Between a fridge's foamed cold room and the machine bay on its roof lies a floor that carries the machinery and the upper door hinge and may get wet; we build 2,000 a year. Taking x from the centre line, y back from the cabinet's front plane and heights from the floor's upper face, it fits between side panels at x ±347.7, a front skin 0.8 thick and a rear panel at y 782.4; air ducts at +2 °C pass through at x 0, y 470.5 (242 x 60) and 690.5 (340 x 30), and a 17.4 lead tube at 150/70.5; a 7.6 kg compressor stands on M6 studs at x 115 and 235, y 148.5 and 352.5, and eleven M4 screws and two M4 earth studs follow a drilling list. The hinge, on either side, pulls with 23 kg x 9.81 x 328 / 1,680 = 44 N on M6 screws at x ±328.5, 11 and 77 up, in tapped bars 84 long.

Two jobs shape this panel: carrying machinery over the foam, and backing the upper hinge. It is 1.2 galvanised DX51D, laser cut and folded, since zinc protects a hidden floor that may get wet.

The front flange stands 92 high. The hinge's upper screw sits 77 above the floor, so a 20 flange like those on the other three edges would miss it. At 92 it backs the whole 84 long tapped bar and joins the hinge to the floor as well as to the front skin. Both ends have the 6.6 holes, so the door can be hung on either side.

The duct openings are 272 x 90 and 370 x 60, which keeps the steel 15 away from each duct all round. Steel touching a duct at +2 °C would carry heat into it and sweat.

The compressor's studs are welded in from below through 6.2 holes. The M4 screws get 5.6 holes for blind threaded bushes, which keep the foam out of the threads.

CAD program (CadQuery, mm):

```python
"""Deck, drawn upside down: z = 0 is its underside, the flanges point to -z and x is mirrored.

Its origin lies on the centre line, 391.6 behind the cabinet's front plane. The places listed below
count y from the fridge's middle, door included, 350.5 behind that plane, and heights from the ground.
"""

import cadquery as cq

W, D = 697, 867
X, FRONT, BACK = W / 2, -D / 2, D / 2
FACE = FRONT + 83  # the cabinet's front, on which the gasket seals
Z_DECK = 1852
T = 0.8
T_DECK = 1.2
FLANGE = 40
LAP = 20
PORT_HOLE = 17.6
INTAKE = (120, 242, 60)
OUTLET = (340, 340, 30)
CLEAR = 4.8
NUT_HOLE = 5.6
NUT_PITCH = 66
UPSTAND = 92
HINGE_X = X - FLANGE / 2
LAMP_Y = -280
SHROUD_BACK = 58
CONDENSER = (-130, -160)
PAN = (-170, -24)
VALVE = (182, 70)
DRIER_D = 19
COMPRESSOR, COMPRESSOR_FEET = (175, -100), (120, 204)
HOSE_D = 12
CLIP_ARM = 8
MID_Y = (FACE + BACK) / 2
CLIPS = [(-290, 126), (-318, 80), (-318, 270), (300, 300)]  # the drain's trap, the mains twice, the leads at the right
DRIER_CLIP = (70, -96)

STUDS = [(COMPRESSOR[0] + x * COMPRESSOR_FEET[0] / 2, COMPRESSOR[1] + y * COMPRESSOR_FEET[1] / 2)
         for y in (-1, 1) for x in (-1, 1)]
CONDENSER_SCREWS = [(CONDENSER[0] + x, CONDENSER[1] + SHROUD_BACK - 9) for x in (-100, 100)]
CLIP_SCREWS = [(x + d / 2 + CLIP_ARM, y) for (x, y), d in zip([*CLIPS, DRIER_CLIP], [HOSE_D] * len(CLIPS) + [DRIER_D])]
PAN_SCREWS = [(PAN[0] + x, PAN[1] - 20) for x in (-100, 100)]
VALVE_SCREWS = [(VALVE[0] + 30, VALVE[1] + y) for y in (-8, 8)]
EARTH_SEATS = [(-300, 385), (-300, 330)]  # the first takes the inlet's earth alone, the second the bonding leads
UPPER_SCREWS = [(x, Z_DECK - T_DECK - 1896 + z) for x in (-HINGE_X, HINGE_X) for z in (-NUT_PITCH / 2, NUT_PITCH / 2)]


def fold(edge, depth, length, t):
    """A flange turned down at x = edge, with inside radius t."""
    return (
        cq.Workplane("XZ")
        .moveTo(edge - 1, 0)
        .lineTo(edge, 0)
        .tangentArcPoint((2 * t, -2 * t))
        .lineTo(edge + 2 * t, -depth)
        .lineTo(edge + t, -depth)
        .lineTo(edge + t, -2 * t)
        .tangentArcPoint((-t, t))
        .lineTo(edge - 1, -t)
        .close()
        .extrude(length / 2, both=True)
    )


def panel(w, h, t, right, top, left, bottom):
    """A folded panel by its outside sizes."""
    edge = (w / 2 - 2 * t, h / 2 - 2 * t)
    body = cq.Workplane("XY").box(2 * edge[0], 2 * edge[1], t, centered=(True, True, False)).translate((0, 0, -t))
    for k, depth in enumerate((right, top, left, bottom)):
        length = 2 * (edge[(k + 1) % 2] - t)  # corner reliefs
        body = body.union(fold(edge[k % 2], depth, length, t).rotate((0, 0, 0), (0, 0, 1), 90 * k))
    return body


def on_deck(seats):
    """Places in the cabinet, seen on the deck as it lies upside down."""
    return [(-x, y - (MID_Y - T / 2)) for x, y in seats]


DEPTH = BACK - FACE - 3 * T
deck = panel(W - 2 * T, DEPTH, T_DECK, LAP, LAP, LAP, UPSTAND)

for y, w, l in (INTAKE, OUTLET):  # the steel keeps away from the cold air
    deck = deck.cut(cq.Workplane("XY").pushPoints(on_deck([(0, y)])).box(w + 30, l + 30, 8))

deck = (
    deck.copyWorkplane(cq.Workplane("XY"))
    .pushPoints(on_deck(CONDENSER_SCREWS + CLIP_SCREWS + PAN_SCREWS + VALVE_SCREWS))
    .hole(NUT_HOLE)
    .pushPoints(on_deck(EARTH_SEATS))
    .hole(CLEAR)
    .pushPoints(on_deck(STUDS))
    .hole(6.2)
    .pushPoints(on_deck([(150, LAMP_Y)]))  # lamp lead
    .hole(PORT_HOLE)
)

# hinge screws through the upstand
result = (
    deck.copyWorkplane(cq.Workplane("XZ", origin=(0, -DEPTH / 2, 0)))
    .pushPoints(UPPER_SCREWS)
    .hole(6.6, 2 * T_DECK)
)
```
